- Upright wall in a benchtop tube handler, between the work space and the electrics behind it. A tube dropped over its top, at least 7.8 mm across, should be caught before it reaches the electrics.
- Datum: x from the machine's middle, y rearward from the front faces of two side lips, z up from the deck's underside.
- It is fixed to those lips, which run from x = ±364 to ±390. Each has three 6 mm holes, at x = ±375 and z = 29, 149 and 269.
- Clear doors at each side have their inner faces at x = ±384.
- Right of x = -142 the deck, 6 thick, ends at y = -4; the joint to the wall gets sealant. Left of that, a marking box in front of the wall covers the scan head up to z = 67.
- A scan head passes through the wall's plane from below: x = -235 to -165, top at z = 40.
- A carriage travels along x above the wall, its sides reaching x = -358 and 262, underside at z = 289, y = 40 to 56. Behind it a fixed beam starts at y = 68.
- Indoor lab, wiped clean, no working load. 60 a year.

One laser-cut sheet of 2 mm 5052, folded once, does both jobs: the upright part closes the compartment and a flange along its top catches what falls, with a block of foam beyond each end.

The wall is 766 mm wide, 1 mm short of each door. It runs from the deck's underside to z = 286, so the carriage passes 3 mm above. The flange reaches 64 mm back from the front face and stops 6 mm before the beam, too narrow a gap for a tube. It is 724 mm long and so fits between the side lips with 2 mm at each end. Alone, it would let a tube roll off an end and drop behind a lip. The carriage makes this likely: a caught tube stands at least 7.8 mm high where only 3 mm is free, so it is pushed along, on the left to within 4 mm of the flange's end. Once the wall is fitted, a block of closed-cell foam 26 wide, 66 deep and 10 thick, not in the model, is therefore glued in behind each lip, from x = ±362 to ±388 and y = 2 to 68, with its top level with the flange. Flange and foam together leave no gap as wide as a tube. A tube pushed onto the left block can stop the carriage short of its end, and must then be picked out by hand. The flange also stiffens the long top edge.

A notch 80 wide and 44 high lets the scan head through with 5 mm at each side and 4 above. It is open at the bottom, so the wall can be lowered over the head. The sheet has no holes, which leaves a plain face to wipe. Six M4 x 8 studs, not in the model, are welded to its back; they go through the holes in the lips and take serrated nuts.

The model, in build123d:

```python
"""Inner wall. The brief's datum lies at y = 178, z = 271 here."""

from build123d import *

HALF_W = 390
Z_SILL = 271
SKIN = 2
PANE = 6
LIP = 26
INSIDE_X = HALF_W - PANE
WALL_Y = 176
PANEL_Y = 178
SLOT_Z = 557
SLOT_BACK_Y = 240
BAR = 30
PORT_X = -200
Z_OPTICS = Z_SILL - BAR
SCANNER_SIZE = (70, 74, 70)
UP, DOWN, LEFT, RIGHT, FRONT, BACK = (Vector(v) for v in ((0, 0, 1), (0, 0, -1), (-1, 0, 0), (1, 0, 0), (0, -1, 0), (0, 1, 0)))
CUT = Mode.SUBTRACT


def span(size, middle=0):
    return middle - size / 2, middle + size / 2


def outline(*corners):
    """A face through (x, y) or (x, y, radius) corners."""
    with BuildSketch() as sketch:
        Polygon(*(c[:2] for c in corners), align=None)
        for x, y, r in (c for c in corners if len(c) > 2 and c[2]):
            fillet(sketch.vertices().sort_by_distance((x, y, 0))[0], r)
    return sketch.sketch


def oblong(x, y, r=0):
    return outline((x[0], y[0], r), (x[1], y[0], r), (x[1], y[1], r), (x[0], y[1], r))


def prism(shape, axis, reach, mode=Mode.ADD):
    """Extrudes a face along "x" (drawn in y, z), "y" (drawn in x, z) or "z" (drawn in x, y)."""
    plane, way = {"x": (Plane.YZ, RIGHT), "y": (Plane.XZ, BACK), "z": (Plane.XY, UP)}[axis]
    extrude(Pos(way * min(reach)) * (plane * shape), amount=abs(reach[1] - reach[0]), dir=way, mode=mode)


def strip(t, *path):
    """The section of a folded sheet: its outer face runs along the path and turns left; (x, y, outer radius) at each bend."""
    points = [Vector(p[:2]) for p in path]
    normals = [UP.cross((b - a).normalized()) for a, b in zip(points, points[1:])]
    inner = [p + (m + n) * (t / (1 + m.dot(n))) for p, m, n in zip(points, [normals[0], *normals], [*normals, normals[-1]])]
    return outline(*path, *reversed([(q.X, q.Y, p[2] - t if len(p) > 2 else 0) for p, q in zip(path, inner)]))


def lip(a, b, way, wall, width, t, relief=""):
    """A square flange, inner radius t, on the edge a to b of a wall's outer face. wall: the way along the wall from that edge; relief: the ends, "a" or "b", that get a notch."""
    a, b = Vector(a), Vector(b)
    plane = Plane(origin=a, x_dir=way, z_dir=way.cross(wall))
    along, length = (b - a).normalized(), (b - a).length
    extrude(plane * oblong((-t, t), (-t, 2 * t)), amount=length, dir=along, mode=CUT)
    for end in relief:
        extrude(Pos(along * (length if end == "b" else -t)) * (plane * oblong((-t, 3 * t), (-t, 2.5 * t))), amount=t, dir=along, mode=CUT)
    extrude(plane * strip(t, (0, 3 * t), (0, 0, 2 * t), (width, 0)), amount=length, dir=along)


x, (left, right), notch = INSIDE_X - 1, span(SCANNER_SIZE[0] + 10, PORT_X), Z_OPTICS + SCANNER_SIZE[2] + 4
with BuildPart() as wall:
    prism(outline((-x, Z_SILL), (left, Z_SILL), (left, notch, 3), (right, notch, 3), (right, Z_SILL), (x, Z_SILL), (x, SLOT_Z - 2 * SKIN), (-x, SLOT_Z - 2 * SKIN)), "y", (WALL_Y, PANEL_Y))
    lip((LIP + 2 - HALF_W, WALL_Y, SLOT_Z), (HALF_W - LIP - 2, WALL_Y, SLOT_Z), BACK, DOWN, SLOT_BACK_Y - WALL_Y, SKIN)  # foam fills the openings beyond its ends

result = wall.part
```
